- A lift-off hood stands on a test robot's base. This piece fixes its side wall to the ledge below; there are four, and two of another height at the front.
- Datum: the corner between the ledge's top and the hood's inner face.
- The hood wall is 5 thick. Its M4 x 16 screw enters from outside, 8 above the ledge.
- The ledge is ABS, 18 thick, and may be tapped up to 12 deep.
- A moving gantry passes overhead: its underside is 16 above the ledge, and it comes within 11.5 of the hood.
- A cable lane begins 18 in from the hood.
- If someone lifts the 90 kg robot by its hood, each of the six fixings carries 150 N upward.
- The hood is lowered from above, without sight of the fixings. 120 a year.

The gantry settles the height: 14, which leaves 2 under it. The screws that hold the cleat down must disappear too, so their heads sit 5 deep in counterbores, over a floor of 9.

I mill it from PVC bar, 44 long and 15 wide, which stays out of the cable lane. The hood's thread runs straight through at mid-length, 8 up. The M4 hold-down screws stand 14 to either side, so almost 8 of material separates thread and counterbores.

In a lift, the hood pulls at the outer face and the cleat tips about its inner edge. The two screws, halfway across, then share 150 x 15 / 7.5 = 300 N. With 11 of thread in the ledge, each shears it with 150 / (π x 4 x 11) = 1.1 MPa.

The top edge toward the hood has a 2 mm bevel, which guides the wall past as it comes down.

The model, in OpenSCAD:

```openscad
// Side cleat.

$fn = 96;

SIDES = [1, -1];  // along x, either way from mid-length
CLEAR = 4.5;
COUNTERBORE = 8.2;
DECK_Z = 146;
SIDE_SCREW_Z = 154;
CLEAT_L = 44;
CLEAT_W = 15;
CLEAT_SCREW = 14;
CLEAT_BEVEL = 2;

CLEAT_HOLES = [for (s = SIDES) [s * CLEAT_SCREW, -CLEAT_W / 2]];
height = 14;
screw_z = SIDE_SCREW_Z;
eps = 0.01;

module block() {
    rotate([90, 0, 90])
        linear_extrude(CLEAT_L, center = true)
            polygon([
                [-CLEAT_W, 0],
                [0, 0],
                [0, height - CLEAT_BEVEL],
                [-CLEAT_BEVEL, height],
                [-CLEAT_W, height]
            ]);
}

module counterbore(sunk) {
    translate([0, 0, -eps])
        cylinder(d = CLEAR, h = height + 2 * eps);
    translate([0, 0, height - sunk])
        cylinder(d = COUNTERBORE, h = sunk + eps);
}

difference() {
    block();

    for (p = CLEAT_HOLES)
        translate(p)
            counterbore(height - 9);

    translate([0, eps, screw_z - DECK_Z])
        rotate([90, 0, 0])
            cylinder(d = 4, h = CLEAT_W + 2 * eps);
}
```
